Background: a carbon tube in a robot's telescopic tool shaft must be joined to a steel flange, and the joint must open for service. Datum: the steel flange's face.

1. Flange: Ø48, with a centring recess Ø34 × 2 mm, six M3 threads on Ø40 and a 3 mm dowel on the same circle, midway between two threads.
2. Tube: Ø30 outside, Ø27 inside, its end level with the flange's face. It cannot be drilled or threaded.
3. A Ø26.6 guide disc inside the tube is renewed through this end, with the tube left in place.
4. The joint carries 60 Nm peak, reversing, and moves with the robot, so weight counts.
5. Screw heads are Ø5.5 and must be reachable from the tube's side.
6. Yearly need: 40.

Since the tube can't take screws, it is bonded into a socket, and the screws go through a flange round it. The socket is Ø30.1 and 36 mm deep. At 60 Nm the glue sees 60,000/(15 × π × 30 × 36) = 1.2 MPa, which is low for epoxy.

Aluminium 6061 keeps it light. The body is Ø34, leaving a wall of just under 2 mm, and the screw heads on the Ø40 circle still clear it by 0.25 mm. The flange is Ø48 × 6 mm, with six clearance holes and one for the dowel.

A nose, 0.04 mm smaller than the recess and 0.2 mm shorter than it is deep, centres the part while the flange does the seating. Its Ø27 bore continues the tube's, so the guide disc slides out once the screws are undone. The part is turned from both ends, and a jig places the holes.

The model, in CadQuery:

```python
"""Tube ferrule; the steel flange's face is at z = 48, and the tube runs from there toward +z."""

import math
import cadquery as cq

CLEAR = {3: 3.4, 4: 4.5, 5: 5.5, 6: 6.6, 8: 9, 10: 11, 12: 13.5, 16: 18, 20: 22}
LEAD = 0.5  # lead-in chamfer
SLIP = 0.04  # off the shaft of a pilot
BOND = 0.1  # added to the bore of a bonded joint
SHORT = 0.2  # off an end that must not seat before the shoulder does
TELE_D, TELE_BORE, TELE_FROM = 30, 27, 48
FERRULE_D, FERRULE_END, FERRULE_NOSE, FERRULE_T, PLUG_D, PLUG_PCD, PLUG_SCREWS, PLUG_PIN = 34, 84, 2, 6, 48, 40, 6, 3


def polar(r, degrees):
    return r * math.cos(math.radians(degrees)), r * math.sin(math.radians(degrees))


def circle_of(pcd, count, start=0.0):
    return [polar(pcd / 2, start + 360 * k / count) for k in range(count)]


PLUG_FLOOR, FERRULE_SEAT, NOSE_R = TELE_FROM - FERRULE_NOSE, TELE_FROM + FERRULE_T, (FERRULE_D - SLIP) / 2
PLUG_HOLES, PLUG_DOWEL = circle_of(PLUG_PCD, PLUG_SCREWS), polar(PLUG_PCD / 2, 180 / PLUG_SCREWS)
FERRULE_OUTSIDE = [(NOSE_R - LEAD, PLUG_FLOOR + SHORT), (NOSE_R, PLUG_FLOOR + SHORT + LEAD), (NOSE_R, TELE_FROM), (PLUG_D / 2, TELE_FROM), (PLUG_D / 2, FERRULE_SEAT),
                   (FERRULE_D / 2, FERRULE_SEAT), (FERRULE_D / 2, FERRULE_END - LEAD), (FERRULE_D / 2 - LEAD, FERRULE_END)]
BOND_R = (TELE_D + BOND) / 2
FERRULE_INSIDE = [(BOND_R + LEAD, FERRULE_END), (BOND_R, FERRULE_END - LEAD), (BOND_R, TELE_FROM),
                  (TELE_BORE / 2, TELE_FROM), (TELE_BORE / 2, PLUG_FLOOR + SHORT)]

ferrule = (
    cq.Workplane("XZ")
    .polyline([*FERRULE_OUTSIDE, *FERRULE_INSIDE])
    .close()
    .revolve(360, (0, 0), (0, 1))
    .copyWorkplane(cq.Workplane("XY", origin=(0, 0, FERRULE_SEAT)))
    .pushPoints(PLUG_HOLES)
    .hole(CLEAR[3], FERRULE_T)
    .pushPoints([PLUG_DOWEL])
    .hole(PLUG_PIN, FERRULE_T)
)

result = ferrule
```
